- Carries a small servo motor in a robot's forearm and lets it move to tension a toothed belt.
- Datum: the machined ledge it lies on, with the motor's axis at the middle of its travel.
- Recess round the ledge: 67 mm wide. Four M4 threads at ±22 along the belt and ±28.5 across.
- Motor: hangs below, 40 mm flange, pilot Ø30 × 3, four M3 screws on Ø46 from the motor's side.
- Travel: 2 mm each way along the belt.
- A tension screw, M4, comes from the side away from the driven pulley, 5 mm above the ledge. It pulls with about 120 N.
- The motor's own pulley, Ø36, turns 11.5 mm above the ledge.
- 200 a year.

The plate must be thin under the pulley and still hold M3 threads. At 5 mm thick in C45 the threads are 1.7 diameters long, which steel carries well. Outside it is 62 × 66 mm, with 0.5 mm of play on each side of the recess. Its slots have only 0.25 mm on each side of the M4 screws, so the screws guide it and it stays clear of the recess's walls. The ledge holds the motor's shaft square, which keeps the belt straight.

Four slots, 4.5 × 8.5 mm, give the 4 mm of total travel over the ledge's threads. A Ø30 through bore takes the motor's pilot.

The tension screw needs more height than 5 mm. A lug 16 mm wide and 10 mm high stands at that end, with an M4 thread on its centre. It stays 1.5 mm under the pulley. The thread runs through into the pilot bore, so it can be tapped from outside in one pass.

The plate is milled from flat bar, lug included, and blackened.

The part in CadQuery (millimetres):

```python
"""Slide plate. Carries the J5 motor; a screw draws it back to tension the belt"""

import cadquery as cq

LEAD_IN = 0.5
CLEARANCE = {2: 2.4, 3: 3.4, 4: 4.5, 5: 5.5, 6: 6.6, 8: 9, 10: 11, 16: 18}

FRAME_40 = {"pilot": 30, "circle": 46, "screw": 3}
LEDGE_SCREWS = 57
SLIDE_SIZE = (62, 66, 5)
SLIDE_SCREWS = 44
SLIDE_TRAVEL = 4
SLIDE_LUG = (20, 16, 10)
LUG_TAP = 4

lug = (
    cq.Workplane("XY", origin=(SLIDE_SIZE[0] / 2 - SLIDE_LUG[0], 0, 0))
    .box(*SLIDE_LUG, centered=(False, True, False))
)
lug_tap = (
    cq.Workplane("YZ", origin=(0, 0, SLIDE_LUG[2] / 2))
    .circle(LUG_TAP / 2)
    .extrude(SLIDE_SIZE[0] / 2)
)

plate = (
    cq.Workplane("XY")
    .box(*SLIDE_SIZE, centered=(True, True, False))
    .edges("|Z")
    .fillet(3)
    .union(lug)
    .faces("<Z")
    .workplane(origin=(0, 0, 0))
    .hole(FRAME_40["pilot"])
    .faces("<Z")
    .edges(cq.selectors.RadiusNthSelector(-1))
    .chamfer(LEAD_IN)
    .faces("<Z")
    .workplane(origin=(0, 0, 0))
    .rarray(SLIDE_SCREWS, LEDGE_SCREWS, 2, 2)
    .slot2D(SLIDE_TRAVEL + CLEARANCE[4], CLEARANCE[4])
    .cutThruAll()
    .faces("<Z")
    .workplane(origin=(0, 0, 0))
    .polarArray(FRAME_40["circle"] / 2, 45, 360, 4)
    .hole(FRAME_40["screw"])
    .cut(lug_tap)
)

result = plate
```
